Seventeen conveyor rollers, 95.25 mm apart, are linked by chains that are best fitted on the bench, so all rollers should drop into the frame as one unit between two side members. Design that member, 400 a year, the same for both sides. It lies flat inside a rail whose top is at 555 mm and which has M6 threads 0.5, 5.5, 10.5 and 14.5 pitches from the first roller. These threads and the roller axes are at 533 mm. Sixteen have standing hexagon axles, 11 mm across flats; the last turns in a 19 mm pressed bush and takes up to 1.3 kN from its drive chain. A bar that stops the cartons is held by an M6 screw 21.4 mm before the first roller, at 567.4 mm. A person may step on a roller with 1 kN.

The pitch sets the chains' tension, so the axles' seats should be cut in one go. A laser-cut S235 plate, 4.76 mm thick and 1587 mm long, does that.

Sixteen seats are hexagons, 11.4 mm across flats. They keep the axles from turning without any nut, and the 0.4 mm lets them slip in. A step close to a roller's end puts nearly the whole 1 kN on one seat. The axle rests there on a single flat, 6.35 mm wide, with about 33 MPa. The seventeenth seat is round, and is drilled and reamed to 19 mm because a pressed bush needs a truer hole than the laser leaves. There 1.3 kN gives about 14 MPa.

The plate is 45 mm high and ends level with the rail. Only an ear at the front, 23 mm wide, rises above it to 574.7 mm to hold the stop bar. Screw holes of 6.6 mm lie midway between rollers, where a key can reach them.

The part in build123d (millimetres):

```python
"""Roller rack. Lies inside a rail and holds the axles. Its x runs along the conveyor, with the first roller at x = 845;
its y is the height above the floor."""

import math
from types import SimpleNamespace as Sizes
from build123d import *

CLEAR = {3: 3.4, 4: 4.5, 5: 5.5, 6: 6.6, 8: 9, 10: 11, 12: 13.5}  # ISO 273 medium
SHOULDER = Sizes(
    name="Shoulder", d=174, neck=172, length=228, bulge=24, bulge_z=25, bulge_rise=8, branch_z=96, branch_end=105,
    cap=18, cap_round=6, ribs=7, rib_pitch=11, groove=(5, 3.5), cap_screw=(4, 20), band=17,
    wall=8, branch_core=150, gear_wall=172, land=120, cap_top=7, cap_rim=13,
    seam=158, seat=168, seam_screw=(6, 16), seam_screws=12, dowel=(6, 12, 4), dish=(112, 11), hub_z=25, spline_z=59, stack_z=96,
    shield=6, casing=124, casing_flange=8, casing_z=143, shaft_end=38, shaft_bore=32, tube=(30, 27), shank=31, heat_screw=(4, 25),
    roller=Sizes(bore=80, d=165, width=22, pitch=124, roller=8.8, holes=10, inner=97, outer=148, m=5, sink=5.4,
                 outer_screw=25, inner_screw=25, static=50.9, grams=(1479, 1121)),
    gear=Sizes(size=45, ratio=160, d=155, width=19, circle=140, m=8, screw=45, teeth=114.3, boss=72, boss_t=10, bore=32,
               boss_circle=54, boss_screw=(12, 30), hub=(52, 7), set_screw=(4, 6), rated=523, peak=1147, grams=(1150, 460, 690)),
    motor=Sizes(d=115, stack=38, gap_d=87, bore=72, overhang=6.5, rim=2.8, slots=24, poles=28, torque=4.3, loss=35, rpm=3200,
                amps=37, peak_amps=70, core=3.2, lead_hole=8.5, grams=(944, 370, 532)),
    ball=Sizes(name="6808", bore=40, d=52, seal=50, spring=(51.6, 47.6, 0.6, 2.4, 100)),
    brake=Sizes(d=110, height=24, disc=88, hub=48, circle=98, screw=(4, 25), sink=5, torque=8, lever=77, grams=(1070, 130)))
ELBOW = Sizes(
    name="Elbow", d=150, neck=148, length=200, bulge=17, bulge_z=35, bulge_rise=7, branch_z=87, branch_end=90,
    cap=16, cap_round=5, ribs=7, rib_pitch=9, groove=(4, 3), cap_screw=(3, 16), band=14,
    wall=6, branch_core=124, gear_wall=148, land=107, cap_top=6, cap_rim=11,
    seam=134, seat=145, seam_screw=(5, 16), seam_screws=10, dowel=(6, 12, 4), dish=(96, 8), hub_z=22, spline_z=54, stack_z=90,
    shield=5, casing=90, casing_flange=6, casing_z=124, shaft_end=38, shaft_bore=32, tube=(30, 27), shank=31, heat_screw=(3, 25),
    roller=Sizes(bore=70, d=140, width=16, pitch=104, roller=7, holes=10, inner=84, outer=126, m=5, sink=5.4,
                 outer_screw=20, inner_screw=20, static=40, grams=(840, 500)),
    gear=Sizes(size=40, ratio=160, d=135, width=17, circle=120, m=6, screw=40, teeth=101.6, boss=66, boss_t=9, bore=32,
               boss_circle=50, boss_screw=(10, 25), hub=(52, 7), set_screw=(4, 6), rated=382, peak=841, grams=(850, 340, 510)),
    motor=Sizes(d=85, stack=26, gap_d=63, bore=51, overhang=5.5, rim=2.1, slots=18, poles=20, torque=2.9, loss=45, rpm=3200,
                amps=25, peak_amps=50, core=2.6, lead_hole=7.5, grams=(329, 185, 212)),
    ball=SHOULDER.ball,
    brake=Sizes(d=88, height=18, disc=66, hub=48, circle=76, screw=(4, 20), sink=4.5, torque=3, lever=66, grams=(485, 75)))
WRIST = Sizes(
    name="Wrist", d=88, neck=86, length=161, bulge=12, bulge_z=28, bulge_rise=4, branch_z=79, branch_end=57,
    cap=12, cap_round=4, ribs=5, rib_pitch=7, groove=(3.5, 1.5), cap_screw=(3, 12), band=12,
    wall=6, branch_core=68, gear_wall=80, land=54, cap_top=4, cap_rim=9,
    seam=75, seat=84, seam_screw=(4, 12), seam_screws=8, dowel=(4, 10, 3.5), dish=(50, 6), hub_z=17, spline_z=38.5, stack_z=64,
    shield=3, casing=55, casing_flange=4, casing_z=95, shaft_end=19.5, shaft_bore=16, tube=(14.5, 13), shank=15.2, heat_screw=(3, 20),
    roller=Sizes(bore=34, d=76, width=12, pitch=54, roller=5, holes=8, inner=42, outer=67, m=3, sink=3.3,
                 outer_screw=16, inner_screw=16, static=12, grams=(200, 120)),
    gear=Sizes(size=20, ratio=100, d=70, width=7.5, circle=62, m=3, screw=20, teeth=50.8, boss=32, boss_t=4.5, bore=16,
               boss_circle=24, boss_screw=(5, 12), hub=(29, 6), set_screw=(3, 4), rated=52, peak=107, grams=(130, 56, 84)),
    motor=Sizes(d=50, stack=25, gap_d=35, bore=26, overhang=4, rim=1.5, slots=12, poles=14, torque=0.75, loss=22, rpm=4500,
                amps=9, peak_amps=18, core=1.6, lead_hole=5, grams=(165, 32, 75)),
    ball=Sizes(name="6804", bore=20, d=32, seal=28, spring=(31.6, 28.2, 0.4, 1.6, 50)),
    brake=Sizes(d=55, height=14, disc=40, hub=25, circle=47, screw=(3, 16), sink=3.5, torque=1.2, lever=41, grams=(158, 22)))
SEAM_GAP = 1.2
GASKET_GAP = 0.8
ARM_BOARD = Sizes(name="Arm", d=104, hole=33, flat=None, circle=80, standoff=10, socket_r=42, tracks=(21, 28.5), heat=(27, 15, 36),
                  rings=(47, 62), clamp=37, bus=(14, 26, 24), motor=(13, 27, 24), outlet=19, pin=(2.7, 4.5, 4))
WRIST_BOARD = Sizes(name="Wrist", d=66, hole=18, flat=28.5, circle=48, standoff=10, socket_r=26, tracks=(12.25, 17.5), heat=(16, 10, 24),
                    rings=(28, 40), clamp=19.5, bus=(9, 17, 17), motor=(8, 14, 17), outlet=12, pin=(1.7, 2.8, 2.3))
SHOULDER.board, ELBOW.board, WRIST.board = ARM_BOARD, ARM_BOARD, WRIST_BOARD
AIR_TUBE = 6
WRIST_AIR_TUBE = 4
ARM_BOARD.swivel = Sizes(tube=AIR_TUBE, body=12.5, stem=11.5, stem_z=-4, leg=22, leg_z=22, grams=19)
WRIST_BOARD.swivel = Sizes(tube=WRIST_AIR_TUBE, body=10, stem=5.5, stem_z=-4, leg=18, leg_z=19, grams=10)
SHOULDER.way = Sizes(r=8.6, spread=30, air=70, down=69, aside=10.5, pitch=4.3, rise=6, lean=35)
ELBOW.way = Sizes(r=8.6, spread=30, air=58, down=57, aside=10.5, pitch=4.3)
WRIST.way = Sizes(r=4.7, spread=42, air=33, down=31.5, aside=9, pitch=3.2, rise=0, lean=-35)
UPPER_ARM, FOREARM, ARM_ELEVATION = 817, 705, 39.8
SHOULDER_COLLAR = Sizes(length=69, socket=40, bore=134, offset=8, lip=168, cone=(156, 144, 47), neck=126)
FOOT = Sizes(side=190, flange=30, height=117.8, pad=80, pad_z=55, plug_pad_z=68, bolts=156, bolt=(12, 35), sink=13)
TOOL_HUB = Sizes(rim_z=9, d=72, length=17, pilot=32, screw=(4, 20), circle=50)
TOOL_PLATE = Sizes(d=63, length=20, circle=50, m=6, recess=(31.5, 6), dowel=6, bore=18, sink=8)  # ISO 9409-1-50-4-M6
STEM = Sizes(length=184, d=30, wall=4, top=7, bottom_d=78, bottom=9, root=3, pilot=(32, 3), top_pilot=4, m=8)
GRIPPER = Sizes(length=380, width=240, body=25, corner=4, face=4.76, foam=12,
                rim=12, roof=5, bay=(220, 100), bay_roof=8, bay_wall=10, radius=8, port=(72, -16, 8), plug=10,
                grid=(29, 27, 12, 8), nozzle=0.6, nozzle_mouth=(3, 3), cell=20, key_hole=6, vent=16)
CARTON = (550, 310, 358)
CABINET = Sizes(front=-845, rear=300, half=165, top=1147, slope_x=-565, slope=45, front_half=142, chamfer_x=-805, seam=115,
                lip=20, sill=30, sill_screws=(-760, -600, -430, -145), sill_y=144, hood_hole=(228, 40))  # flanges
FRAME = Sizes(x0=820, x1=2410, far_x1=2340, inner=195, top=555, tube=(80, 40, 3, 6), brace=(40, 3, 6), legs=(906, 2160),
              leg_z=85, brace_z=205, sole=9.53, sensor_y=100)
ROLLERS = Sizes(count=17, x=845, z=533, d=54, y=(-188, 147), rows=(159.5, 178), axle=11, shaft=15, bush=(19, 25, 3), play=0.8)
RACK = Sizes(t=4.76, x0=817, x1=2404, z0=510, ear=23, screws=(0.5, 5.5, 10.5, 14.5))
STOP_BAR = Sizes(side=12.7, z=561, screw=(6, 16))  # the carton runs against it
CHAIN = Sizes(pitch=9.525, roller=6.35, inner=5.72, plate=8.26, pin=(3.28, 13.5), clip=3.3, teeth=12, span=10, drive_span=15,
              tooth=5.3, hub=26)  # ISO 606 06B-1
X = Vector(1, 0, 0)
Y = Vector(0, 1, 0)
CONVEYOR_TOP = ROLLERS.z + ROLLERS.d / 2
GRIPPER_Z = CONVEYOR_TOP + CARTON[2] + GRIPPER.foam + GRIPPER.face + GASKET_GAP + GRIPPER.body
WRIST_Z = GRIPPER_Z + STEM.length + TOOL_PLATE.length + TOOL_HUB.length + WRIST.branch_z
SHOULDER_Z = CABINET.top + FOOT.height + SEAM_GAP + SHOULDER.branch_z
FOREARM_DROP = math.degrees(math.asin((SHOULDER_Z + UPPER_ARM * math.sin(math.radians(ARM_ELEVATION)) - WRIST_Z) / FOREARM))
UPPER_PLANE = SHOULDER.branch_end + SEAM_GAP + SHOULDER.branch_z + SHOULDER_COLLAR.offset  # beside J1
FORE_PLANE = UPPER_PLANE - 2 * ELBOW.branch_z - SEAM_GAP
WRIST_STEP = WRIST.branch_z + SEAM_GAP + WRIST.branch_end  # from one wrist axis to the next but one
TOOL_PLANE = FORE_PLANE + WRIST_STEP
TOOL_REACH = UPPER_ARM * math.cos(math.radians(ARM_ELEVATION)) + FOREARM * math.cos(math.radians(FOREARM_DROP)) + WRIST_STEP
TOOL_X = math.hypot(TOOL_PLANE, TOOL_REACH)
STOP_X = math.floor(TOOL_X - CARTON[0] / 2)


def frame(origin, x, z):
    return Plane(origin, x_dir=x, z_dir=z).location


ROLLER_PITCH = CHAIN.span * CHAIN.pitch
ROLLER_X = [ROLLERS.x + k * ROLLER_PITCH for k in range(ROLLERS.count)]
RACK_SCREWS = [ROLLERS.x + k * ROLLER_PITCH for k in RACK.screws]  # between two rollers
STOP_BAR_AT = frame((STOP_X - STOP_BAR.side / 2, 0, STOP_BAR.z + STOP_BAR.side / 2), -X, Y)

with BuildPart() as rack:
    with BuildSketch():
        with Locations((RACK.x0, RACK.z0)):
            RectangleRounded(RACK.x1 - RACK.x0, FRAME.top - RACK.z0, 3, align=(Align.MIN, Align.MIN))
            RectangleRounded(RACK.ear, STOP_BAR.z + STOP_BAR.side + 1 - RACK.z0, 3, align=(Align.MIN, Align.MIN))  # holds the stop bar
        with Locations([(x, ROLLERS.z) for x in ROLLER_X[:-1]]):
            RegularPolygon(ROLLERS.axle / 2 + 0.2, 6, major_radius=False, mode=Mode.SUBTRACT)
        with Locations((ROLLER_X[-1], ROLLERS.z)):
            Circle(ROLLERS.bush[0] / 2, mode=Mode.SUBTRACT)
        with Locations([(x, ROLLERS.z) for x in RACK_SCREWS], (STOP_BAR_AT.position.X, STOP_BAR_AT.position.Z)):
            Circle(CLEAR[6] / 2, mode=Mode.SUBTRACT)
    extrude(amount=RACK.t)

result = rack.part
```
